- Closes a benchtop contact oven below its heated plate, so powder and drips stay off the mains wiring underneath.
- Datum: body centre, z 0 on top of the front rim, mm.
- Shell, steel DC01: side walls' inner faces at x ±333.8, tops at z -10. Rims' inner edges at y ±207, undersides at z -1.2 (front) and -2.2 (rear). Hinge channels reach forward to y 209.8.
- Eight steel posts, 10 high, hold the plate (2.2 kg with its mat) at z -6. They stand at x 0, ±317 by y 0, ±195, centre omitted.
- Felt under the plate: 616 x 368 x 20, top at z -7.5.
- Grommets for 25 mm holes: (38, 0), (292, -76), (292, -155).
- Relay, terminal block, cable ties and earth stud hang beneath.
- Plate at 130 °C. The shell is earthed through this part: 0.1 ohm at most.
- 2,000 a year, no large press tools.

One tray between side walls and rims keeps powder off the wiring; its only openings are three grommet holes. It is laser-cut and folded from 0.91 mm DC01, which needs no press tool. The same steel as the shell welds to it, and the welds carry the earth path. Posts are stud-welded, so they need no holes. Its corners are welded shut before powder coating. Drips could still creep between the welds that join it to the side walls and rims, so those joints are closed all round with a seam sealer that stands the coating oven.

The flanges lie at z -16, where the 10 mm posts bring the plate to -6. That leaves only 8.5 mm under the felt's top, so a well 11.5 mm deep takes the rest of its 20 mm. The well clears the felt by 1.1 mm all round.

Front and rear flanges turn up to meet the rims' undersides, the rear one 1 mm lower. The rear upstand clears the hinge channels by 1.9 mm. The side walls end 6 mm above the flanges, so there the flanges turn down 14 mm for spot welds.

The model, in FreeCAD:

```python
"""Pan; z 0 here is the top of its flanges, 16 mm below the top of the front rim."""

import math

import FreeCAD as App
import Part
from FreeCAD import Vector

SHELL = 1.21
SHEET = 0.91
BEND_R, SEAM, STUB = 1.2, 0.2, 4  # inside radius; gap at a welded corner; leg of a root bend
WIDTH, DEPTH, HEIGHT = 670, 450, 93
RIGHT, REAR = WIDTH / 2, DEPTH / 2
RIM = 18
REAR_DROP = 1
FOOT_H = 15
POST_H = 10
PAN_DROP = 16
PAN_LAP = 14
MAT_T = 1.5
STUD_X = 292
CUTOUT_Y = -155
LEADS_Y = -76
BLANKET_L, BLANKET_W, BLANKET_T = 616, 368, 10  # two soft layers
GROMMETS = [(38, 0), (STUD_X, LEADS_Y), (STUD_X, CUTOUT_Y)]  # sensor; heater and earth; cut-out and its button
GROMMET_HOLE = 25
RIM_Z = FOOT_H + HEIGHT
PAN_Z = RIM_Z - PAN_DROP
PLATE_Z = PAN_Z + POST_H
MAT_Z = PLATE_Z - MAT_T
PAN_FLOOR_Z = MAT_Z - 2 * BLANKET_T - SHEET

# horizontal direction and normal of each upright plane
XZ = (Vector(1, 0, 0), Vector(0, -1, 0))
YZ = (Vector(0, 1, 0), Vector(1, 0, 0))


def fold(plane, points, sheet, start, end, radius=BEND_R):
    """Folded sheet between two stations; the points go anticlockwise round the outside of its bends."""
    across, normal = plane
    points = [across * u + Vector(0, 0, v) + normal * start for u, v in points]
    first = (points[1] - points[0]).normalize()
    last = (points[-1] - points[-2]).normalize()
    start_in = points[0] + normal.cross(first) * sheet
    end_in = points[-1] + normal.cross(last) * sheet

    def run(here, finish, bend):
        """Edges along one face of the sheet."""
        edges = []
        for before, corner, after in zip(points, points[1:], points[2:]):
            a = (corner - before).normalize()
            b = (after - corner).normalize()
            centre = corner + (b - a) * (radius + sheet)
            p1 = centre - b * bend
            p2 = centre + (a - b) * (bend / math.sqrt(2))
            p3 = centre + a * bend
            edges.append(Part.LineSegment(here, p1).toShape())
            edges.append(Part.Arc(p1, p2, p3).toShape())
            here = p3
        edges.append(Part.LineSegment(here, finish).toShape())
        return edges

    outside = run(points[0], points[-1], radius + sheet)
    inside = run(start_in, end_in, radius)
    end_cap = Part.LineSegment(points[-1], end_in).toShape()
    start_cap = Part.LineSegment(start_in, points[0]).toShape()
    section = Part.Face(Part.Wire(outside + [end_cap] + inside[::-1] + [start_cap]))
    return section.extrude(normal * (end - start))


r, deep, inset = BEND_R + SHEET, PAN_FLOOR_Z - PAN_Z, SHEET + SEAM
x, y = BLANKET_L / 2 + 2, BLANKET_W / 2 + 2
side, back, top = RIGHT - SHELL, REAR - RIM + SHEET, PAN_DROP - SHELL
parts = []
for plane, half, span in ((XZ, x, y), (YZ, y, x)):  # the well
    parts += [
        fold(plane, [(-half, -r), (-half, deep), (half, deep), (half, -r)], SHEET, r - span, span - r),
        fold(plane, [(half + STUB, 0), (half - SHEET, 0), (half - SHEET, -STUB)], SHEET, r - span, span - r),
        fold(plane, [(SHEET - half, -STUB), (SHEET - half, 0), (-half - STUB, 0)], SHEET, r - span, span - r),
        fold(plane, [(-half, -r), (-half, deep + r)], SHEET, inset - span, span - inset),
        fold(plane, [(half, deep + r), (half, -r)], SHEET, inset - span, span - inset),
    ]
# side flanges turn down and lap the side walls
reach = y + BEND_R - SEAM
parts.append(fold(XZ, [(side, -PAN_LAP), (side, 0), (x + BEND_R, 0)], SHEET, -reach, reach))
parts.append(fold(XZ, [(-x - BEND_R, 0), (-side, 0), (-side, -PAN_LAP)], SHEET, -reach, reach))
# front and rear flanges run from wall to wall, and turn up against the rims
parts.append(fold(YZ, [(-back, top), (-back, -SHEET), (-y - BEND_R, -SHEET)], SHEET, -side, side))
parts.append(fold(YZ, [(y + BEND_R, -SHEET), (back, -SHEET), (back, top - REAR_DROP)], SHEET, -side, side))
pan = parts[0].multiFuse(parts[1:]).removeSplitter()

for hole_x, hole_y in GROMMETS:
    pan = pan.cut(Part.makeCylinder(GROMMET_HOLE / 2, SHEET + 2, Vector(hole_x, hole_y, deep - 1)))

result = pan
Part.show(result)
```
